Please design the bottom closure of a machine's control cabinet. It keeps hands and dirt out from below and holds an exhaust silencer. Nothing else stands on it, though a few hoses may lie there.

The frame above is 940 x 740 mm outside, of 38.1 mm square tube with 4.5 mm corner radii; the undersides of its four bottom rails are level. At each corner a leg's end cap, 38.1 mm square and flush with the frame's outside, sticks out 15.9 mm below that level. From the frame's centre, the silencer sits 270 mm to the left and 220 mm to the rear. It has an M16 thread, 14 mm long, and a 5 mm nut above. The frame is welded and powder coated, and fitters reach under it to set the feet. We build twelve a year.

With only a silencer and hoses to carry, a flat sheet is enough: 1.52 mm DC01, laser cut without folds. It goes under the bottom rails and is welded to the front and rear ones before the frame is coated.

The sheet is 924 x 724 mm. Its edges lie 8 mm inside the frame's outer faces, past the tube's corner radius, so there is flat steel above them and room for a weld. It laps 30 mm under each rail.

The corners are cut back to clear the leg caps by 6 mm. That leaves a 6 mm square opening inside each corner, too small for a finger.

One 16.4 mm hole takes the silencer's M16 thread, which has ample length for sheet and nut. Hands work near the cut edges when the feet are set, and the sheet is too large to tumble, so its outline is ground to a 0.3 mm chamfer.

CAD program (FreeCAD, mm):

```python
"""Cabinet floor."""

import FreeCAD as App
import Part
from FreeCAD import Vector

EDGE_BREAK = 0.3    # chamfer on the open cut edges of pieces that are too large to tumble


def grid(xs, ys, zs):
    return [Vector(x, y, z) for x in xs for y in ys for z in zs]


def pair(pitch, middle=0):
    return middle - pitch / 2, middle + pitch / 2


TABLE_W = 950
TABLE_D = 750
TUBE = 38.1
FRAME_W = TABLE_W - 10
FRAME_D = TABLE_D - 10
LEG_SPOTS = grid(pair(FRAME_W - TUBE), pair(FRAME_D - TUBE), [0])
FLOOR_T = 1.52
EXHAUST_PORT, GLAND_HOLE = Vector(-270, 220, 0), 16.4    # in the floor


def plate(width, depth, middle):
    corner = middle - Vector(width / 2, depth / 2, 0)
    return Part.makeBox(width, depth, FLOOR_T, corner)


blank = plate(FRAME_W - 16, FRAME_D - 16, Vector(0, 0, 0))
blank = blank.cut([plate(TUBE + 12, TUBE + 12, spot) for spot in LEG_SPOTS])

# The top and bottom outlines, without the short edges across the sheet's thickness
edges = [edge for edge in blank.Edges if edge.Length > 2]
part = blank.makeChamfer(EDGE_BREAK, edges)

# The gland hole keeps its sharp edges
result = part.cut(Part.makeCylinder(GLAND_HOLE / 2, FLOOR_T, EXHAUST_PORT))
Part.show(result)
```
